Laser heads stand on thick aluminium decks, and the decks' underside must lie 37 mm above the flat tops of 60 mm wide steel rails in a welded frame; the rails' corners are rounded to 8 mm, which leaves a flat 44 mm wide. This part fills that height at eight plain points in each machine, 160 a year, centred on the rail, and takes the clamping force of one vertical M10 screw, up to 20 kN, whose end reaches 20.5 mm below the deck. After welding, all points must share one plane, though the rails themselves may be a millimetre or so out; the machine stands in a dry hall.

Rails pulled by welding cannot give a common plane, so the height has to be cut last. The pad is a slice of 40 mm round S235 bar, welded on 2 mm too high and faced to 37 mm with all the others in one set-up of the frame.

At 40 mm across it leaves 2 mm of the rail's flat on each side. A 4 mm fillet weld therefore runs 2 mm onto the rounded corner, which has dropped only 0.25 mm there, so the weld still fits. Under 20 kN the ring around an 11 mm screw hole in the deck carries 20,000 / 1,160 = 17 MPa, which aluminium bears easily.

The M10 thread is 23 mm deep, 2.5 mm more than the screw needs. Its tap drill stops at 26 mm, so 11 mm of solid steel remains above the rail. The thread is cut in the same set-up as the face and therefore stands square to it.

CAD program (OpenSCAD, mm):

```openscad
// Deck pad.

$fn = 96;

PITCH = 1.5;  // M10, ISO 261
RAIL = 60;
HIGH_Z = 668;
DECK_Z = 755;
DECK_T = 20;
DECK_UNDER = DECK_Z - DECK_T;
PAD_D = 40;
PAD_H = DECK_UNDER - HIGH_Z - RAIL / 2;
PAD_THREAD = 23;
eps = 0.01;


// A hole down from z = 0.
module drill(d, depth) {
    translate([0, 0, -depth])
        cylinder(d = d, h = depth + eps);
}

// Blind tapped hole; the tap drill goes two pitches further.
module tap(d, pitch, depth) {
    drill(d, depth);
    drill(d - pitch, depth + 2 * pitch);
}


difference() {
    cylinder(d = PAD_D, h = PAD_H);
    translate([0, 0, PAD_H])
        tap(10, PITCH, PAD_THREAD);
}
```
